We need the slide that carries a marking head up and down its column, 400 a year. Measure x right and y back from the lead screw's axis, z up from the slide's lower end.

- Two ground rods, 20 mm, at x ±24, y 0. They run in bought bushes, 23 mm outside and 20 long.
- Lead nut: body 22 mm, entering from below, with M4 screws at y ±16. Its flange takes 7 mm underneath.
- Head bracket: a flat seat at y −40.4, with M5 screws at x ±11, z 38 and 68.
- An M5 thumb screw comes from behind at x 24, z 53 and locks against the rod.
- Sheet guard around it: inside x ±38.8, y −36.8 to 28.8, with a 42 mm wide slot in front.

Foot block and top cap stand 326 mm apart, and the head must travel at least 200. The head weighs 7.5 kg, centred 175 mm ahead of the screw. Workshop dust.

The head's 74 N at 175 mm makes 13 N m, which the bushes take as a couple, so I want them far apart. The free height allows 119 mm; I take 115. With a bush at each end their centres are 95 mm apart: 137 N, or 68 N per bush, 0.17 MPa on 20 × 20 mm.

I mill it from one aluminium block. All three bores go right through at one diameter each, so they can be reamed in one set-up and come out parallel. That leaves 1.5 mm between nut and bush bores and 2.3 mm outside the bushes, which is enough at these loads.

The body is 75.6 × 63.6 mm and clears the guard by 1 mm all round. A 39 mm tongue passes through the slot with 1.5 mm each side and stands 4.6 mm proud of the body, so that the bracket bolts up outside the guard. The lock's thread opens into the rod bore between the bushes, where the screw reaches the bare rod.

The model, in CadQuery:

```python
"""Large bench slide."""

import cadquery as cq

PITCH = {4: 0.7, 5: 0.8}  # metric coarse threads
LEAD_IN = 0.4
LOCK_Z = 247
MOUNT_Z = 220
TONGUE_SCREWS_Z = (12, 42)
WALL_T = 9.53

screw_y = 314
column = (80, -38, 30)
opening = 42
guard_t = 1.21
rods = ((-24, 0), (24, 0))
bush_d = 23
nut_d = 22
nut_screw = 4
nut_screws = ((0, -16), (0, 16))
slide_z = 194
slide_h = 115
tongue_screws = 22
mount_t = 19.05
rear_wall = 245

back = rear_wall + WALL_T
tongue_y = back + mount_t - screw_y


def tapped(places, m, depth):
    """Blind tapped holes, with the tapping drill going three pitches deeper."""
    thread = places.circle(m / 2).extrude(depth)
    drill = places.circle(round(m - PITCH[m], 1) / 2).extrude(depth + 3 * PITCH[m])
    return thread.union(drill)


x = column[0] / 2 - guard_t - 1
front = column[1] + guard_t + 1
rear = column[2] - guard_t - 1

block = (
    cq.Workplane("XY")
    .box(2 * x, rear - front, slide_h, centered=(True, False, False))
    .translate((0, front, 0))
)
tongue = (
    cq.Workplane("XY")
    .box(opening - 3, front - tongue_y, slide_h, centered=(True, False, False))
    .translate((0, tongue_y, 0))
)
block = block.union(tongue)

# Bush bores have a lead-in at both ends, the nut bore only at the bottom
block = block.cut(cq.Workplane("XY").pushPoints(rods).circle(bush_d / 2).extrude(slide_h))
block = block.faces(">Z").edges("%CIRCLE").chamfer(LEAD_IN)
block = block.cut(cq.Workplane("XY").circle(nut_d / 2).extrude(slide_h))
block = block.faces("<Z").edges("%CIRCLE").chamfer(LEAD_IN)

# Nut screws
block = block.cut(tapped(cq.Workplane("XY").pushPoints(nut_screws), nut_screw, 9))

# Tongue screws
tongue_points = [
    (MOUNT_Z + z - slide_z, side * tongue_screws / 2)
    for side in (-1, 1)
    for z in TONGUE_SCREWS_Z
]
block = block.cut(
    tapped(cq.Workplane("ZX", origin=(0, tongue_y, 0)).pushPoints(tongue_points), 5, 10)
)

# Lock screw, from the rear into the bush bore
lock = (
    cq.Workplane("XZ", origin=(rods[1][0], rear, LOCK_Z - slide_z))
    .circle(5 / 2)
    .extrude(rear - rods[1][1])
)
block = block.cut(lock)

result = block
```
